This gear takes the motor's torque onto a side shaft of a massage head. Its mate is an aluminium gear of 23 teeth, module 1, 20 degrees, 4 mm wide, on an axis 23 mm away; both turn at the same speed, up to 75 rpm, greased, with 0.18 N m at most.

Take the frame's bearing face as zero. The mate's teeth lie from 1.9 to 5.9 mm. The shaft is a 4.8 mm cross with 1.8 mm ribs, and has 0.3 mm end play. The next gear on it starts at 9.7 mm, and nothing else keeps the two apart. Between them a cover, from 6.4 to 8 mm, has a 10 mm hole round the shaft. We build five heads a year, with one of these in each.

Centres and speed fix 23 teeth. The tooth force is 0.18 N m / 11.5 mm = 16 N, which bends a 4 mm wide tooth with roughly 12 MPa. PA12 can take that, so the gear is printed, lying flat so that the teeth follow the layers. Backlash is 0.3 mm, to allow for the printed surface.

The hub doubles as the spacer. It starts 0.15 mm from the frame, half the end play, and runs 9.55 mm to the next gear. Its 9 mm diameter passes the cover's hole with 0.5 mm all round.

The cross hole is 0.08 mm tight over 5.8 mm in the middle and flares to both ends. It slides on easily and grips lightly, while the ribs carry the torque.

The model, in CadQuery:

```python
"""Input gear. On the right side shaft; its hub reaches from the frame through the gear cover to the next gear.

z runs outward along the shaft, from 0 at the hub's inner end, 0.15 mm outside the frame's bearing face.
"""

from math import acos, cos, pi, radians, sin, sqrt, tan
import cadquery as cq

GRID = 8
AXLE_D = 4.8
AXLE_RIB = 1.8
AXLE_ROOT_R = 0.7
GRIP = 0.08  # a cross hole is so much smaller than its axle; ribs carry the torque
GRIP_L = 5.8  # it grips over this length at most, and flares to each end
END_PLAY = 0.3
LEAD_IN = 0.3
MODULE = 1
PRESSURE_ANGLE = 20
ADDENDUM, DEDENDUM = 0.9, 1.25
SPUR_TEETH, SPUR_W, SPUR_BACKLASH = 23, 4, 0.3  # motor gear and input gear
DRIVE_X = 40.2
MOTOR_SCREW = 2.5, 6, 4.7, 1.4, 1.5  # button head ISO 7380
FRAME_W = 53  # over the side bearings
SIDE_BOSS_D = 9
GEAR_GAP = 0.5  # beside turning gears and bare terminals
SIDE_HUB_X = (FRAME_W + END_PLAY) / 2
SPUR_X = FRAME_W / 2 + MOTOR_SCREW[3] + GEAR_GAP


def polar(radius, angle):
    return radius * cos(angle), radius * sin(angle)


def cross_section(under, z):
    """The axle's section, so much smaller all round."""
    radius, rib = (AXLE_D - under) / 2, (AXLE_RIB - under) / 2
    root_r = AXLE_ROOT_R + under / 2
    end = sqrt(radius**2 - rib**2)
    root = rib + root_r
    middle = root - root_r * sqrt(0.5)
    cross = cq.Workplane("XY", origin=(0, 0, z)).moveTo(end, -rib)
    for c, s in ((1, 0), (0, 1), (-1, 0), (0, -1)):
        tip, side, root_start, root_mid, root_end, next_side = (
            (c * x - s * y, s * x + c * y)
            for x, y in ((radius, 0), (end, rib), (root, rib), (middle, middle), (rib, root), (rib, end))
        )
        cross = (
            cross.threePointArc(tip, side)
            .lineTo(*root_start)
            .threePointArc(root_mid, root_end)
            .lineTo(*next_side)
        )
    return cross.close().val()


def cross_hole(bottom, top):
    """Cutter for a cross hole that grips in its middle, with a lead-in at both ends."""
    flare = max((top - bottom - GRIP_L) / 2, 2 * LEAD_IN)
    low, high = bottom + flare, top - flare
    sections = [
        cross_section(under, z)
        for z, under in ((bottom, -LEAD_IN), (low, GRIP), (high, GRIP), (top, -LEAD_IN))
    ]
    return cq.Workplane(obj=cq.Solid.makeLoft(sections, True))


def involute_flank(teeth, addendum, backlash):
    """(radius, half angle of the tooth) at the root, at the start of the involute, on the pitch circle and at the tip."""
    pressure, pitch_r = radians(PRESSURE_ANGLE), teeth * MODULE / 2
    base_r, root_r = pitch_r * cos(pressure), pitch_r - DEDENDUM * MODULE
    at_base = (pi * MODULE - backlash) / (4 * pitch_r) + tan(pressure) - pressure
    flank = []
    for radius in (root_r, max(base_r, root_r + MODULE / 3), pitch_r, pitch_r + addendum):
        roll = acos(min(base_r / radius, 1))
        flank.append((radius, at_base - tan(roll) + roll))
    return flank


def gear_outline(plane, teeth, flank):
    """All teeth of a gear, the first on +x."""
    step = 2 * pi / teeth
    root_r, root_half = flank[0]
    outline = plane.moveTo(*polar(root_r, -root_half))
    for k in range(teeth):
        up, down = ([polar(r, k * step + side * half) for r, half in flank] for side in (-1, 1))
        outline = (
            outline.lineTo(*up[1])
            .threePointArc(up[2], up[3])
            .lineTo(*down[3])
            .threePointArc(down[2], down[1])
            .lineTo(*down[0])
            .lineTo(*polar(root_r, (k + 1) * step - root_half))
        )
    return outline.close()


length = DRIVE_X - GRID / 2 - SIDE_HUB_X
spur = gear_outline(
    cq.Workplane("XY", origin=(0, 0, SPUR_X - SIDE_HUB_X)),
    SPUR_TEETH,
    involute_flank(SPUR_TEETH, ADDENDUM, SPUR_BACKLASH),
).extrude(SPUR_W)
hub = cq.Workplane("XY").circle(SIDE_BOSS_D / 2).extrude(length)

result = spur.union(hub).cut(cross_hole(0, length))
```
